Every gearbox needs a round label showing its type and ratio, 30,000 a year. It goes on the rubber-covered cap that closes one end of the case. The cap is 28 mm across, with a flat face of 27.4 mm inside its chamfer.

That end of the case can also be bolted against a machine plate. The cap's face lies 0.3 mm below the mounting plane, and the label must not touch the plate. Expect oily hands, dust, wiping, and a case that runs at up to about 85 °C.

Only 0.3 mm is free above the cap, so a thin self-adhesive film suits better than a plate. At 0.1 mm thick it stays 0.2 mm below the mounting plane. Polyester stands the oil, the wiping and the warmth.

The disc is 23 mm across. That leaves 2.2 mm of flat rubber all round, so a label stuck on slightly off centre still keeps its edge off the chamfer. A plain circle has no corners to lift and can be cut from the roll with a simple steel-rule die.

CAD program (FreeCAD, mm):

```python
"""Label."""

import FreeCAD as App
import Part
from FreeCAD import Vector

LABEL_D = 23
LABEL_T = 0.1

label = Part.makeCylinder(LABEL_D / 2, LABEL_T)

result = label
Part.show(result)
```
